Design the hub that puts a wheel on a field robot's axle. Datum: the hub's inner face, z outward, in mm.

- Shaft: 18 diameter, ending at z 32, with a 6 x 6 key standing 2.5 proud up to z 28.5. A sprocket bears on z 0.
- An M6 screw with a 24 x 6 washer clamps the hub inward with 9 kN; washers and head stack 11.1 high. A snap plug, 25 skirt and 30 head, closes the end.
- A rubber ring for a 32 shaft sits at z 7 to 13.
- Wheel: its discs, 4 thick together, seat at z 42.5; bore 30.2, four M8 on a 74 circle, flat to 100 diameter. Midway between the M8s, four M5 nuts stand 6.2 and their studs 8 proud toward you, and must stay untouched when the wheel comes off.

Peak torque is 60 N m, wheel load 638 N at z 44.5. Mud and rain. 240 a year.

Bore, wheel seat and pilot must run true to each other, so the hub is turned from 6061-T6, with those three in one chucking. It is then broached, drilled and coated.

The 32 mm neck carries the rubber ring and widens into a flange 92 x 8 mm. A 30 mm pilot, 4 mm long, centres both wheel discs. Four M8 threads take bolts from behind, which stand as studs, so only nuts come off at a puncture. Between them, four 13 mm holes swallow the M5 nuts. The bolt pattern is turned 4° from the keyway.

The washer's seat lies at z 32.5, half a millimetre beyond the shaft, so the screw clamps the hub and not the shaft: 9 kN on about 155 mm² is 58 MPa. The 14 mm deep recess holds the screw stack, and a groove catches the plug.

At 60 N m the key presses with 6.7 kN on 25 x 2.25 mm inside the chamfers, about 119 MPa, which this alloy stands.

CAD program (CadQuery, mm):

```python
"""Hub."""

import cadquery as cq

TRACK = 322
WHEEL_X = TRACK / 2
RIM_T = 2
BOLT_CIRCLE = 74
BOLT_TURN = -4
RIM_STUD_TURN = 45
RIM_NUT_HOLE = 13
CAP_GROOVE = (26, 3.5, 5.5)
END_D = 18
LEAD_IN = 0.5
SHOULDER_X = 96.5
AXLE_END_X = 148.5
KEY_W = 6
KEYWAY_UP = 2.8
HUB_D, HUB_FLANGE_D, HUB_FLANGE_T, HUB_PILOT_D, HUB_RECESS_D = 32, 92, 8, 30, 25
SPROCKET_L = 20
HUB_X = SHOULDER_X + SPROCKET_L
HUB_FACE, HUB_SEAT = WHEEL_X - RIM_T - HUB_X, AXLE_END_X + 0.5 - HUB_X


def turned(profile):
    """A solid of revolution about z from the corners (radius, z) of its half section."""
    return cq.Workplane("XZ").polyline(profile).close().revolve(360, (0, 0, 0), (0, 1, 0))


def bore_profile(diameter, length):
    """A bore with a lead-in at each end, from z = length down to 0."""
    r = diameter / 2
    return [(r + LEAD_IN, length), (r, length - LEAD_IN), (r, LEAD_IN), (r + LEAD_IN, 0)]


def keyway(bore, width, up, length):
    return cq.Workplane("XY").box(bore / 2 + up, width, length, centered=(False, True, False))


HUB_L, HUB_BACK = HUB_FACE + 2 * RIM_T, HUB_FACE - HUB_FLANGE_T
HUB_PROFILE = [(HUB_D / 2 - 1, 0), (HUB_D / 2, 1), (HUB_D / 2, HUB_BACK - 3), (HUB_D / 2 + 3, HUB_BACK), (HUB_FLANGE_D / 2 - 1, HUB_BACK), (HUB_FLANGE_D / 2, HUB_BACK + 1),
               (HUB_FLANGE_D / 2, HUB_FACE - 1), (HUB_FLANGE_D / 2 - 1, HUB_FACE), (HUB_PILOT_D / 2, HUB_FACE), (HUB_PILOT_D / 2, HUB_L - LEAD_IN), (HUB_PILOT_D / 2 - LEAD_IN, HUB_L)]
HUB_BORE = [(HUB_RECESS_D / 2 + LEAD_IN, HUB_L), (HUB_RECESS_D / 2, HUB_L - LEAD_IN), (HUB_RECESS_D / 2, HUB_SEAT), *bore_profile(END_D, HUB_SEAT)]


def ring(bore, outside, low, high):
    return cq.Workplane("XY", origin=(0, 0, low)).circle(outside / 2).circle(bore / 2).extrude(high - low)


def flange_holes(diameter, first):
    return (
        cq.Workplane("XY", origin=(0, 0, HUB_BACK))
        .polarArray(BOLT_CIRCLE / 2, first, 360, 4)
        .circle(diameter / 2)
        .extrude(HUB_FLANGE_T)
    )


result = (
    turned(HUB_PROFILE + HUB_BORE)
    .cut(ring(END_D, CAP_GROOVE[0], HUB_L - CAP_GROOVE[2], HUB_L - CAP_GROOVE[1]))
    .cut(keyway(END_D, KEY_W, KEYWAY_UP, HUB_SEAT))
    .cut(flange_holes(8, BOLT_TURN))  # M8: the bolts are tightened from behind, and stand as studs
    .cut(flange_holes(RIM_NUT_HOLE, BOLT_TURN + RIM_STUD_TURN))
)
```
